Two cable plugs stand close together on the last cover of a snake robot. One part must hold both down, so that a snagged cable pulls on the metal frame below and not on the circuit board.

- Datum: midway between two M3 screw positions on the flat cover, 41 mm apart across the robot; x forward, y left. The screws reach the frame.
- Front plug at x 0, y 3: 13 mm long, 24 mm across, 12 mm high.
- Rear plug at x -21, y 0: 24 mm long, 13 mm across, 12 mm high.
- From the middle of each rises a boot, 9.8 mm thick at its root, with an 8 mm cable. The front boot leans 45° backward from 14 mm above the cover.
- The cables are already plugged in when this part goes on.
- Pull: 40 N upward on either cable.
- Two a year.

Both screws sit beside the front plug, so the rear one has to be held by an overhang. I use a single hood, 33 mm long and 28.6 mm wide, with 2 mm sides and a roof of about 3 mm. Inside it is 24.6 mm wide and 12.1 mm high, which leaves the plugs only 0.1 mm to lift.

Two feet, 4 mm thick, take the M3 screws. Round openings of 10.4 mm clear the boots. Slots of 8.3 mm run from them to the front and rear edges, so the strap slips over cables that are already plugged in.

A 40 N pull on the rear cable bends the hood most just behind the feet: 40 × 12.5 = 500 N mm, or about 2 MPa. Each screw sees about 140 N.

The right foot is bent far harder. Its screw stands 9.2 mm from the hood's side, and as the hood tips on its front edge, up to 140 × 9.2 = 1290 N mm falls on a section of 12 × 4 mm. That is 40 MPa along the layers, too near the 45 to 50 MPa at which PETG yields. Before the strap is made, the hood's right side must grow outward by 6 mm, to 8 mm thick, at full height and over the 12 mm length of the feet. The lever is then 3.2 mm, as on the left, and the stress 14 MPa.

It is printed in PETG, upright on its front edge, which includes the feet. The hood then needs no support, and 2 MPa across the layers is harmless.

CAD program (FreeCAD, mm):

```python
"""Long plug strap. On the last trunk link the rear plug is straight, and the strap's hood runs on over it.
The origin lies on the cover, 39 mm ahead of the midpoint between the screws."""

import FreeCAD as App
import Part
from FreeCAD import Vector

CLEAR = {2: 2.2, 2.5: 2.7, 3: 3.4, 4: 4.5}
POSTS = [(-39, 20.5), (-39, -20.5)]
WALL = 2
HARNESS_D = 8
STRAP_BACK, STRAP_EDGE, STRAP_FOOT, STRAP_ROOF, STRAP_PLAY = 8.5, 3.5, 4, 3, 0.3
PLUG = (24, 13, 12)
PLUG_PLAY = 0.1
BOOT_D = (9.8, 8.8)
FRONT_SOCKET, REAR_SOCKET = (-39, 3, 90), (-60, 0, 180)  # x, y and the plug's turn in degrees; at 0 and 180 its long side runs along x


def strap_hood(socket):
    """The section of a strap where it passes over the plug."""
    _, y, turn = socket
    inner = PLUG[0 if turn else 1] / 2 + STRAP_PLAY
    outer = inner + WALL
    ceiling, top = PLUG[2] + PLUG_PLAY, PLUG[2] + STRAP_ROOF
    points = [
        (inner, 0), (outer, 0), (outer, top - 1.5), (outer - 1.5, top),
        (1.5 - outer, top), (-outer, top - 1.5), (-outer, 0), (-inner, 0),
        (-inner, ceiling), (inner, ceiling), (inner, 0),
    ]
    return Part.Face(Part.makePolygon([Vector(0, y + v, z) for v, z in points]))


def strap_slot():
    """Room for a plug's boot, and the slot that its cable slips in through."""
    height, width = PLUG[2] + STRAP_ROOF, HARNESS_D + STRAP_PLAY
    boot = Part.makeCylinder(BOOT_D[0] / 2 + STRAP_PLAY, height)
    cable = Part.makeBox(STRAP_BACK, width, height, Vector(0, -width / 2, 0))
    return boot.fuse(cable).removeSplitter()


def plug_strap(socket, screw_holes):
    """Bridges a straight or angled plug under the cover's two screws, so that the harness pulls on the link's metal and not on the socket; feet on z = 0."""
    back, (screw_x, screw_y) = socket[0] - STRAP_BACK, screw_holes[0]
    length = screw_x + STRAP_EDGE - back
    inside = PLUG[0 if socket[2] else 1] + 2 * STRAP_PLAY

    feet = Part.makeBox(length, 2 * (screw_y + STRAP_EDGE), STRAP_FOOT, Vector(back, -screw_y - STRAP_EDGE, 0))
    feet = feet.cut(Part.makeBox(length, inside, STRAP_FOOT, Vector(back, socket[1] - inside / 2, 0)))
    hood = strap_hood(socket).translated(Vector(back, 0, 0)).extrude(Vector(length, 0, 0))
    strap = hood.fuse(feet).removeSplitter()

    for x, y in screw_holes:
        strap = strap.cut(Part.makeCylinder(CLEAR[3] / 2, PLUG[2] + STRAP_ROOF, Vector(x, y, 0)))
    return strap.cut(strap_slot().translated(Vector(socket[0], socket[1], 0)))


part = plug_strap(FRONT_SOCKET, POSTS)
rear_hood = strap_hood(FRONT_SOCKET).translated(Vector(REAR_SOCKET[0] - STRAP_BACK, 0, 0))
part = part.fuse(rear_hood.extrude(Vector(FRONT_SOCKET[0] - REAR_SOCKET[0], 0, 0))).removeSplitter()

rear_slot = strap_slot()
rear_slot.Placement = App.Placement(Vector(REAR_SOCKET[0], REAR_SOCKET[1], 0), App.Rotation(Vector(0, 0, 1), REAR_SOCKET[2]))
part = part.cut(rear_slot)

result = part.removeSplitter()
Part.show(result)
```
